Two of these, one on each side of a sliding steel stop, catch a robot's forearm when it over-rolls: 600 a year.

Each lies glued in a pocket in the forearm, 20 mm wide, with end corners of 5 mm radius. From the pocket's end wall to the stop's flat face is 21.5 mm. That face is flat over 17.6 mm of width and 12 high from the pocket's floor. The pocket is open above, at height 20; the elbow's flat end, past which the forearm turns, lies 1 mm over that rim. In normal work a steel blade passes along it with its tip at height 13.5, and must not touch your part.

In a crash at full speed the buffer has to take 18 J. The stop can slide 12 mm at most, and the blade should see no more than 5 kN. Between crashes the stop must sit centred without rattling. There is some grease about.

Stopping 18 J takes a long, soft stroke: over 11 mm the mean force is 18 / 0.011 = 1.6 kN, which leaves room for the rise toward 5 kN. Hard nitrile stands grease and is cut from 12 mm sheet.

At 12 mm the buffer is as high as the stop's face and stays 1.5 mm under the passing blade.

It is 22 mm long in a 21.5 mm space. The 0.5 mm of squeeze on both sides centres the stop and keeps it quiet.

Rubber changes shape, not volume, so it needs somewhere to go. The buffer is 17 wide in a 20 mm pocket. The rubber swells sideways and upward together, so those gaps fill after about 6 mm of stroke, when it is about 14 mm high; from there it can only rise further into the open space above, which is clear because the blade is then on the stop's other side. After about 10 mm it fills the pocket to its rim and must spread over the stop's 12 mm high face, so the force at the end of the stroke must be tested.

Corners of 4 mm radius go into the pocket's rounded end.

The part in OpenSCAD (millimetres):

```openscad
// Roll buffer.

$fn = 96;

DOG_FOOT = [32, 12];
BUFFER = [22, 17, 4];

thickness = DOG_FOOT[1];

module roll_buffer_face() {
    long = BUFFER[0];
    wide = BUFFER[1];
    corner = BUFFER[2];
    centred(wide, long, corner);
}

module centred(wide, high, r) {
    offset(r = r)
        square([wide - 2 * r, high - 2 * r], center = true);
}

linear_extrude(height = thickness)
    roll_buffer_face();
```
